The nose of a spraying drone is open from below and needs a floor that also carries electronics. Datum: centre of the frame; y to the tail, z up.

- Front cross beam: four M4 threads from below at x ±55 and ±125, y −347, z −27.5.
- Nose cover: four M3 inserts at (±45, −468) and (±150, −380), z −27.5.
- Electronics tray: underside at z −22.5, on four rubber mounts, 15 mm tall and 12 mm across, with M3 threads, at (±68, −442) and (±92, −410).
- Below hang a radar and a camera, 0.21 kg, on brackets with M4 screws at (±12, −415) and (±12, −390).
- Two 3 mm cables, for radar and camera, pass at (33, −395). Each has a 10 mm plug at its lower end and a 9 × 6.5 mm plug at its upper end.
- Lamp pockets take the front corners, outboard of a line from (80, −482) to (126, −398). Between y −344 and −330 the leg sockets reach in to x ±151.
- Splashes, vibration, sun. 1,000 a year.

This is a shallow pan with many fixing points at set heights, which a moulding gives without extra brackets. ASA is chosen because it stands sunlight, and 1,000 a year justifies the mould.

The mounts put the floor's upper face at z −37.5. It is 2.5 mm thick, with a rim up to z −28. Eight 9 mm bosses rise to z −27.5, so the screws clamp solid columns against beam and nose cover and do not bend the floor.

Ribs 7 mm high and 1.8 mm thick run both ways. Two pass just outside the radar and camera screws, and four line up with the beam screws; cross ribs carry the hanging weight from one to the other. The outline narrows toward the front to clear the lamps. All walls have draft, so the pan leaves a plain two-part mould. The cables enter a 12 mm hole from below, upper plug first. The second cable's 9 × 6.5 mm plug leaves 3.5 mm beside it, enough for the first cable; a 10 mm plug would need a 13 mm hole there. The gate is in the middle of the floor, where the radar hides it.

Ribs and rim close off 24 cells, which without drains would hold splashed liquid up to 7 mm deep at a rib and 9.5 mm at the tail rim. So each cell has a 6 mm hole through the floor at its tail edge, which is the low one, as the frame stands 10° nose-up. Over a 4 mm hole, surface tension could hold still water some 3 mm deep.

CAD program (build123d, mm):

```python
"""Lower shell. The ribbed pan that closes the nose from below and carries the avionics"""

import math
from build123d import *

BEAM_HEIGHT = 55
BEAM_TOP = BEAM_HEIGHT / 2
END_BEAM_Y = 347
CROSS_BEAM_TAPS = (-125, -55, 55, 125)
SHELL_Z, SHELL_RIM, SHELL_WALL = -40, -28, 2.5
NOSE_SCREWS = [(-150, -380), (-45, -468), (45, -468), (150, -380)]
DAMPERS = [(-92, -410), (-68, -442), (68, -442), (92, -410)]
CLEAR = {3: 3.4, 4: 4.5, 5: 5.5, 6: 6.6, 8: 9, 10: 11}
ABOVE = (Align.CENTER, Align.CENTER, Align.MIN)


def tan(angle):
    return math.tan(math.radians(angle))


def both_sides(half):
    """A closed outline from its half on +X."""
    return [*half, *[(-x, y) for x, y in reversed(half) if x]]


def outline(corners, plane=Plane.XY, r=0):
    """A face through the corners, rounded by r, or by a corner's own third number."""
    points, ends, edges = [Vector(c[:2]) for c in corners], [], []
    for corner, before, p, after in zip(corners, points[-1:] + points, points, points[1:] + points[:1]):
        radius = corner[2] if len(corner) > 2 else r
        a, b = (before - p).normalized(), (after - p).normalized()
        half = a.get_angle(b) / 2
        ends.append((p + a * (radius / tan(half)), p + b * (radius / tan(half))))
        if radius:
            edges.append(Edge.make_tangent_arc(ends[-1][0], -a, ends[-1][1]))
    face = Face(Wire(edges + [Edge.make_line(a[1], b[0]) for a, b in zip(ends, ends[1:] + ends[:1])]))
    return plane * (face if face.normal_at().Z > 0 else -face)


def inset_corners(corners, by):
    """The same outline, with every side moved inward."""
    points = [Vector(c[:2]) for c in corners]
    sides = [(b - a).normalized() for a, b in zip(points, points[1:] + points[:1])]
    up = Vector(0, 0, math.copysign(1, sum(a.cross(b).Z for a, b in zip(points, points[1:] + points[:1]))))
    moved = []
    for corner, p, a, b in zip(corners, points, sides[-1:] + sides, sides):
        p += up.cross(a + b) * (by / (1 + a.dot(b)))
        moved.append((p.X, p.Y, *[max(r - by * math.copysign(1, a.cross(b).dot(up)), 0.3) for r in corner[2:]]))
    return moved


def drafted(corners, z0, z1, angle):
    """A prism on the corners at z0 whose sides lean in by the angle on the way to z1."""
    head = inset_corners(corners, abs(z1 - z0) * tan(angle))
    return Solid.make_loft([outline(c, Plane.XY.offset(z)).outer_wire() for c, z in ((corners, z0), (head, z1))], ruled=True)


def peg(at, d, z0, z1, angle=1, mode=Mode.ADD):
    """A round boss or cored hole, d across at z0, that narrows by the draft angle toward z1; at one place or a list of them."""
    with Locations(*[Plane((*spot, z0), z_dir=(0, 0, z1 - z0)) for spot in (at if isinstance(at, list) else [at])]):
        Cone(d / 2, d / 2 - abs(z1 - z0) * tan(angle), abs(z1 - z0), align=ABOVE, mode=mode)


def oblong(x, y):
    return [(x[0], y[0]), (x[1], y[0]), (x[1], y[1]), (x[0], y[1])]


SHELL_CORNERS = [(*c, 5) for c in both_sides([(74, -478), (120, -395), (166, -395), (166, -368), (148, -362), (148, -335)])]
SENSOR_SCREWS = both_sides([(12, -415), (12, -390)])
SHELL_CABLE_HOLE = (33, -395)
DRAINS = both_sides([(x, y) for y in (-459.5, -432.5, -372.5, -341.5) for x in (0, 35, 62)] + [(135, -372.5), (135, -341.5)])  # at the low tail edge of each cell

floor = SHELL_Z + SHELL_WALL
on_beam = [(x, -END_BEAM_Y) for x in CROSS_BEAM_TAPS]
ribs = [oblong((x - 0.9, x + 0.9), (-480, -330)) for x in (*CROSS_BEAM_TAPS, -20, 20)] + [oblong((-170, 170), (y - 0.9, y + 0.9)) for y in (-455, -428, -368)]
with BuildPart() as room:
    add(drafted(inset_corners(SHELL_CORNERS, SHELL_WALL), SHELL_RIM, floor, 1.5))
    add([drafted(rib, floor - 1, floor + 7, 1) for rib in ribs], mode=Mode.SUBTRACT)
with BuildPart() as shell:
    add(drafted(SHELL_CORNERS, SHELL_RIM, SHELL_Z, 1.5))
    add(room.part, mode=Mode.SUBTRACT)
    peg(NOSE_SCREWS + on_beam, 9, floor - 1, -BEAM_TOP)
    for spots, d in ((NOSE_SCREWS + DAMPERS, 3), (on_beam + SENSOR_SCREWS, 4)):
        peg(spots, CLEAR[d], SHELL_Z, -BEAM_TOP, -0.6, Mode.SUBTRACT)
    peg(SHELL_CABLE_HOLE, 12, SHELL_Z, floor, -2, Mode.SUBTRACT)
    peg(DRAINS, 6, SHELL_Z, floor, -2, Mode.SUBTRACT)

result = shell.part
```
